Two of these beams carry the upper deck of a small laboratory robot, one along each side. We need 20 a year, and the laboratory will want to move what is fixed to them.

- Each beam lies on two posts, 30 mm square. From the beam's middle the post centres are 98 mm forward and 172 mm back.
- Plates on the outer side tie it to the posts with M6 bolts, 30 mm to either side of each post's centre.
- The deck above is 520 mm long and takes M6 screws 224 mm forward, 109 mm back and 192 mm back.
- Cross beams, 30 mm square, meet the inner side 230 mm forward and 172 mm back.
- Worst load: 50 N down at the front end.
- There is no budget for dedicated tooling.

Fixings come at three faces, and the user wants to shift them. Drilled tube would fix every position, so I choose stock 30 x 30 profile in 6063-T6 with an 8 mm slot in each face. M6 nuts and T-bolts slide to where they are needed, and the only work is two saw cuts.

The 30 mm width matches the posts, so the tie plates lie flat across both. At 500 mm long, the beam runs 20 mm past the front cross beam's centre and stops 10 mm short of the deck at each end.

The front end overhangs the post by 137 mm, so 50 N gives 6.9 N m. Counting only the slot lips at top and bottom, about 42 mm² each, the section modulus is about 1,090 mm³ and the stress 6 MPa. The size follows from the fixings, then, and not from strength.

The stock comes anodised, and the sawn ends stay bare.

The part in build123d (millimetres):

```python
"""Side rail, drawn on end: its length runs along z, and the beam's middle is at z = 0."""

from build123d import *

SIDES = (-1, 1)  # either side of the centre
PROFILE, PROFILE_R, CORE_D, CORNER_HOLE_D, CORNER_HOLE_AT = 30, 1.5, 6.8, 4.2, 11.6
SLOT_W, SLOT_LIP, SLOT_ROOM, SLOT_SHOULDER, SLOT_DEPTH = 8.2, 2.1, 16.5, 4.7, 9
SIDE_RAIL_L = 500


def grid(size, at=(0, 0)):
    """The four corners of a hole pattern."""
    return [(at[0] + i * size[0] / 2, at[1] + j * size[1] / 2) for i in SIDES for j in SIDES]


def profile_section():
    face, flank = PROFILE / 2, SLOT_ROOM / 2 - (SLOT_DEPTH - SLOT_SHOULDER)
    half = [(face + 1, SLOT_W / 2), (face - SLOT_LIP, SLOT_W / 2), (face - SLOT_LIP, SLOT_ROOM / 2), (face - SLOT_SHOULDER, SLOT_ROOM / 2), (face - SLOT_DEPTH, flank)]
    with BuildSketch() as section:
        RectangleRounded(PROFILE, PROFILE, PROFILE_R)
        with PolarLocations(0, 4):
            Polygon(*half, *[(x, -y) for x, y in half[::-1]], align=None, mode=Mode.SUBTRACT)
        Circle(CORE_D / 2, mode=Mode.SUBTRACT)
        with Locations(*grid((2 * CORNER_HOLE_AT,) * 2)):
            Circle(CORNER_HOLE_D / 2, mode=Mode.SUBTRACT)
    return section.sketch


with BuildPart() as rail:
    extrude(profile_section(), amount=SIDE_RAIL_L / 2, both=True)

result = rail.part
```
